The flight camera of a small drone hangs between two side plates and must tilt from 10° to 35° up. Measured from its pivot, x forward: each flank of the camera has an M2 thread at the pivot and another 5.5 mm behind it, on the camera's own axis. The drone's lower and upper plates have their facing surfaces 14 mm below and above the pivot. Both have a slot of 10.1 x 2.1 mm centred at x = -5; the lower plate is 2.5 mm thick and the upper 2 mm, and nothing may stand above the upper one. Pillars 28 mm high, centred at x = 12 and 5 mm across, take the screws that draw the two plates together. The camera weighs 8 g and sees 9.5 g. Make 400 a year.

At 9.5 g the camera pulls with only 0.75 N, so the plate is shaped by location and tilt. It is flat, 2 mm phenolic laminate, routed with a fine cutter, and one shape serves both flanks.

A tab 10 mm long at top and bottom enters the slots with 0.1 mm of play. Each tab is 2 mm high, flush with the upper plate. The shoulders are 28.08 mm apart, 0.08 mm more than the pillars, so the pillar screws clamp them. Round reliefs of 1.8 mm at the tab roots let the shoulders sit flat.

The pivot hole is 2.2 mm. The second screw runs in an arc slot 2.1 mm wide at 5.5 mm radius, whose ends allow 10° to 35°. Between hole and slot, 3.3 mm of sheet remains. The outline is wide at both shoulders and waisted between them.

The model, in build123d:

```python
"""Camera plate. Drawn flat about the flight camera's pivot; the ends of the arc slot limit the tilt."""

from math import cos, radians, sin
from build123d import *

FOOT_H = 7
ARM_T = 6
DECK_T = 2
TOP_T = 2
BAY_H = 20
Z_ARM = FOOT_H
Z_DECK = Z_ARM + ARM_T
Z_BAY = Z_DECK + DECK_T
Z_TOP = Z_BAY + BAY_H
M2_HOLE = 2.2
FPV_X = 67
FPV_Z = 21
FPV_RANGE = (10, 35)
FPV_CLAMP_R = 5.5
SIDE_T = 2
TAB_X = 62
TAB_L = 10
RELIEF_D = 1.8
SIDE_NIP = 0.04
SIDE_Z0, SIDE_Z1 = Z_ARM - SIDE_NIP, Z_TOP + SIDE_NIP
SIDE_OUTLINE = [(76, SIDE_Z0, 0), (76, 18, 4), (71.5, 27, 6), (75, SIDE_Z1, 0), (51, SIDE_Z1, 0), (57.5, 27, 4), (55, 15, 6), (51, SIDE_Z0, 0)]


def polar(r, angle):
    return r * cos(radians(angle)), r * sin(radians(angle))


def rounded(corners):
    """A polygon from corners (x, y, radius)."""
    with BuildSketch() as shape:
        Polygon(*[c[:2] for c in corners], align=None)
        for x, y, r in corners:
            if r:
                fillet(shape.vertices().sort_by_distance((x, y, 0))[0], r)
    return shape.sketch


tab_height = Z_TOP - Z_ARM + 2 * TOP_T
with BuildPart() as plate:
    with BuildSketch():
        with Locations((-FPV_X, -FPV_Z)):
            add(rounded(SIDE_OUTLINE))
        with Locations((TAB_X - FPV_X, (Z_TOP + Z_ARM) / 2 - FPV_Z)):
            Rectangle(TAB_L, tab_height)
            with GridLocations(TAB_L + RELIEF_D, SIDE_Z1 - SIDE_Z0, 2, 2):  # reliefs at the tabs' roots
                Circle(RELIEF_D / 2, mode=Mode.SUBTRACT)
        angles = FPV_RANGE[0], sum(FPV_RANGE) / 2, FPV_RANGE[1]
        SlotArc(Edge.make_three_point_arc(*[polar(FPV_CLAMP_R, 180 + a) for a in angles]), M2_HOLE - 0.1, mode=Mode.SUBTRACT)
    extrude(amount=SIDE_T)
    Hole(M2_HOLE / 2)

result = plate.part
```
